We need a radiator over the insulation tent on the lander's front wall. It sheds the relay radio's 5 W to space and gives the radio a seat. The tent must carry nothing.

Datum: the middle of the wall's face, at the height of the tent's top. The tent's flat top is a triangle, 1,440 wide at the wall and 360 out to its point; stay within it.

- Wall: six M5 inserts, 12.5 up, at 130, 390 and 650 either side. They are potted by a supplier and stray by 0.2 mm plus 0.1% of their distance.
- Radio: 380 g, on three M5 screws at 57 either side, 300 out, and in the middle, 243 out. Its lead, through a 12 mm hole, is in the middle, 300 out.
- A beam under the tent takes these three screws, with metal washers through the cloth.

Vacuum, full sun, launch vibration. One a year.

The plate needs a face to the sky and a fixing at each end, so that the cloth between stays unloaded. I cut it from 1 mm aluminium 5052-H32, which folds well, and turn up one flange against the wall.

The top is a triangle, 1,408 wide and 355 deep, just inside the tent's edge. That is 0.25 m², ample for 5 W, and it is painted white. Its tip is clamped between radio and beam by the radio's own three screws, in 5.5 mm holes.

The flange stands 20.5 high. Its outer inserts are 1,300 apart and so may stray by 0.2 + 1.3 = 1.5 mm, which makes the six holes 6.5. A bare M5 head of 8.5 would bear on only 24 mm² there, so each screw gets a 10 mm washer, which bears on 45.

The part in build123d (millimetres):

```python
"""Porch radiator. The brief's datum, on the wall's face, is at (0, -660, 0) here; -y points out from the wall, and z is up."""

import math
from types import SimpleNamespace as Sizes
from build123d import *

HALF_Y = 660
INSERT_STRAY, INSERT_DRIFT, HOLE_STEP = 0.2, 0.001, 0.5  # a core's inserts stray by so much, and by that share of their distance; the holes over them grow in steps
PORCH_X = 720
PORCH_RIDGE = -1020
RELAY_Y = -960
RELAY_HOLE = 12
RELAY_SCREWS = [(-57, 0), (57, 0), (0, 57)]
PORCH_FLANGE = 18
CLEAR = {2: 2.4, 3: 3.4, 4: 4.5, 5: 5.5, 6: 6.6, 8: 9, 10: 11, 12: 13, 16: 17.5}
ALU_SHEET = "aluminium 5052-H32"
WHITE = "white paint"
BARE = "aluminium"
Z = Vector(0, 0, 1)
PIECES = {}


def piece(entry, name=None):
    """Lists a make_ function in the parts list, under its own name."""
    def listed(make):
        make.piece = name or make.__name__[5:].replace("_", " ").capitalize()
        PIECES[make.piece] = entry if "bought" in entry else {"folder": make.__name__[5:], **entry}
        return make
    return listed


def made(material, finish=BARE, **more):
    return piece({"material": material, "finish": finish, **more})


def corners(length, width, x=0, y=0):
    return [(x + a * length / 2, y + b * width / 2) for a, b in ((-1, -1), (1, -1), (1, 1), (-1, 1))]


def frame(origin, x, z):
    return Plane(origin, x, z).location


def outline(points, plane=Plane.XY):
    """A sketch within these corners."""
    area = sum(a[0] * b[1] - b[0] * a[1] for a, b in zip(points, [*points[1:], points[0]]))
    with BuildSketch(plane) as sketch:
        Polygon(*(points if area > 0 else points[::-1]), align=None)
    return sketch.sketch


def plate(points, thickness, holes=(), corner=0):
    """Flat stock with (x, y, diameter) holes."""
    with BuildPart() as part:
        with BuildSketch() as sketch:
            add(outline(points))
            if corner:
                fillet(sketch.vertices(), corner)
            for x, y, d in holes:
                with Locations((x, y)):
                    Circle(d / 2, mode=Mode.SUBTRACT)
        extrude(amount=thickness)
    return part.part


def sized(points, d):
    return [(x, y, d) for x, y in points]


def flap(a, b, angle, depth, tip=None, holes=(), flaps=()):
    """A flange on the edge a-b, folded up by angle. It lies right of that edge; its own x runs from b to a about the middle, its y outward."""
    width = math.dist(a, b)
    tip = tip or width
    return Sizes(a=a, b=b, angle=angle, width=width, holes=holes, flaps=flaps, points=[(-width / 2, 0), (width / 2, 0), (tip / 2, depth), (-tip / 2, depth)])


def sheet(points, thickness, radius, holes=(), flaps=()):
    return Sizes(points=points, t=thickness, radius=radius, holes=holes, flaps=flaps)


def fold(metal, leaf):
    """Where a flange's bend starts, the bend's axis, and where its flat begins, on the face that carries it."""
    start = frame((Vector(*leaf.a) + Vector(*leaf.b)) / 2, Vector(*leaf.a) - Vector(*leaf.b), Z)
    height = metal.t + metal.radius if leaf.angle > 0 else -metal.radius
    return start, height, start * Pos(0, 0, height) * Rot(leaf.angle, 0, 0) * Pos(0, 0, -height)


def folded(metal):
    """Bent sheet: each flat, and each bend at its true radius."""
    def solids(face, at):
        yield at * plate(face.points, metal.t, face.holes)
        for leaf in face.flaps:
            start, height, flat = fold(metal, leaf)
            edge = Face(Wire.make_polygon([(x, 0, z) for x, z in corners(leaf.width, metal.t, 0, metal.t / 2)]))
            yield at * start * Solid.revolve(edge, abs(leaf.angle), Axis((0, 0, height), (math.copysign(1, leaf.angle), 0, 0)))
            yield from solids(leaf, at * flat)

    flats = list(solids(metal, Location()))
    with BuildPart() as part:
        add(flats)
    return part.part


def insert_room(inserts):
    """What a hole needs over its screw's diameter, in a sheet that spans these inserts."""
    span = max((math.dist(a[:2], b[:2]) for a in inserts for b in inserts), default=0)
    return HOLE_STEP * math.ceil((INSERT_STRAY + INSERT_DRIFT * span) / HOLE_STEP)


PORCH_HOLES = [(x, RELAY_Y + y) for x, y in ((0, 0), *RELAY_SCREWS)]  # for the radio's lead and screws
PORCH_SCREWS, PORCH_BACK = [(260 * k - 650, 10) for k in range(6)], [(s * (PORCH_X - 16), -HALF_Y - 2.5) for s in (1, -1)]
PORCH_SHEET = sheet([*PORCH_BACK, (16 - PORCH_X, -HALF_Y - 6), (-6, PORCH_RIDGE + 5), (6, PORCH_RIDGE + 5), (PORCH_X - 16, -HALF_Y - 6)], 1, 1.5,
                    [(*PORCH_HOLES[0], RELAY_HOLE), *sized(PORCH_HOLES[1:], CLEAR[5])], [flap(*PORCH_BACK, 90, PORCH_FLANGE, holes=sized(PORCH_SCREWS, 5 + insert_room(PORCH_SCREWS)))])


@made(ALU_SHEET, WHITE)
def make_porch_radiator():
    """Its flange is screwed to the wall and its tip to the relay beam, so that the tent under it carries nothing."""
    return folded(PORCH_SHEET)


result = make_porch_radiator()
```
